Needed: the pinion for a small coreless motor, 100,000 a year. Measure z from the motor's face. The shaft is 1.5 mm h6 and ends at z 3.8; a fixed nose surrounds it up to z 1.0. The pinion turns in a plastic well 4.4 mm across with its ceiling at z 4.2, open on one side toward the wheel it drives. That wheel is aluminium: 49 teeth, module 0.3, 20 degrees, shift -0.45, its teeth thinned by 0.05 mm for backlash, 8.7 mm away, at z 2.2 to 3.2. The ratio is 5.44:1. Speed reaches 34,000 rpm, with 13 mN m at a stall and sudden reversals. There is grease but no later access: the pinion must stay on for the life of the motor.

The ratio asks for nine teeth, and their force is small: 13 mN m / 1.35 mm is under 10 N. Brass C360 is strong enough for that, cuts cleanly and needs no hardening.

A shift of 0.45 nearly removes the undercut that nine teeth would have, and leaves 0.37 mm of brass between root and bore. Over the tips it is 3.57 mm, so it clears the well's wall by more than 0.3 mm, draft included.

Only its grip drives it. The bore is 1.48 H6, sized by a round broach, which is 0.008 to 0.02 mm tight on the h6 shaft; the thin brass yields a little and holds. It is pressed on until flush with the shaft's end, an easy depth to check. At 2.6 mm long it reaches well past the 1 mm wheel on both sides, adds length to the grip, and stays 0.2 mm off the nose.

The part in FreeCAD (millimetres):

```python
"""Motor pinion. z = 0 is its end toward the motor, 1.2 mm from the motor's face."""

import math
import FreeCAD as App
import Part
from FreeCAD import Vector

MOTOR_SPACING = 8.7
STAGE_1 = (0.3, 9, 49, MOTOR_SPACING, 0.45, 0.05)
PRESSURE_ANGLE = 20
END_CHAMFER = 0.2
BORE_CHAMFER = 0.15
MOTOR_PINION_L = 2.6
MOTOR_PINION_BORE = 1.48


def polar(r, degrees):
    return Vector(r * math.cos(math.radians(degrees)), r * math.sin(math.radians(degrees)), 0)


def involute(angle):
    return math.tan(angle) - angle


def pinion_of(stage):
    """Module, teeth, shift and thinning."""
    return stage[0], stage[1], stage[4], 0


def tip_radius(gear):
    module, teeth, shift, _ = gear
    return module * (teeth / 2 + 1 + shift)


def root_radius(gear):
    return tip_radius(gear) - 2.25 * gear[0]


def half_tooth(r, gear, angle=PRESSURE_ANGLE):
    """Half the angle that an involute tooth spans at radius r, in degrees."""
    module, teeth, shift, thinning = gear
    alpha = math.radians(angle)
    roll = math.acos(min(module * teeth / 2 * math.cos(alpha) / r, 1))
    at_pitch = (math.pi / 2 + 2 * shift * math.tan(alpha) - thinning / module) / teeth
    return math.degrees(at_pitch + involute(alpha) - involute(roll))


def gear_outline(gear, angle=PRESSURE_ANGLE):
    """An involute spur gear with a tooth on +x."""
    module, teeth, tip, root = *gear[:2], tip_radius(gear), root_radius(gear)
    start = max(root, module * teeth / 2 * math.cos(math.radians(angle)))
    flank = [(r, half_tooth(r, gear, angle)) for r in (start, (start + tip) / 2, tip)]
    pitch, foot = 360 / teeth, flank[0][1]
    edges = []
    for centre in (k * pitch for k in range(teeth)):
        rising = [polar(r, centre - half) for r, half in flank]
        falling = [polar(r, centre + half) for r, half in reversed(flank)]
        if start > root:
            edges.append(Part.LineSegment(polar(root, centre - foot), rising[0]).toShape())
        edges.append(Part.Arc(*rising).toShape())
        edges.append(Part.Arc(rising[-1], polar(tip, centre), falling[0]).toShape())
        edges.append(Part.Arc(*falling).toShape())
        if start > root:
            edges.append(Part.LineSegment(falling[-1], polar(root, centre + foot)).toShape())
        edges.append(Part.Arc(*[polar(root, centre + a) for a in (foot, pitch / 2, pitch - foot)]).toShape())
    return Part.Face(Part.Wire(edges))


def turned(*points):
    """A half section (r, z) revolved about z."""
    corners = [Vector(r, 0, z) for r, z in points]
    section = Part.Face(Part.makePolygon(corners + corners[:1]))
    return section.revolve(Vector(0, 0, 0), Vector(0, 0, 1), 360)


gear = pinion_of(STAGE_1)
length = MOTOR_PINION_L
bore = MOTOR_PINION_BORE

tip, clear = tip_radius(gear), tip_radius(gear) + END_CHAMFER
blank = [(bore / 2, BORE_CHAMFER), (bore / 2 + BORE_CHAMFER, 0),
         (tip - END_CHAMFER, 0), (clear, 2 * END_CHAMFER),
         (clear, length - 2 * END_CHAMFER), (tip - END_CHAMFER, length),
         (bore / 2 + BORE_CHAMFER, length), (bore / 2, length - BORE_CHAMFER)]
part = gear_outline(gear).extrude(Vector(0, 0, length))
part = part.common(turned(*blank)).removeSplitter()

result = part
Part.show(result)
```
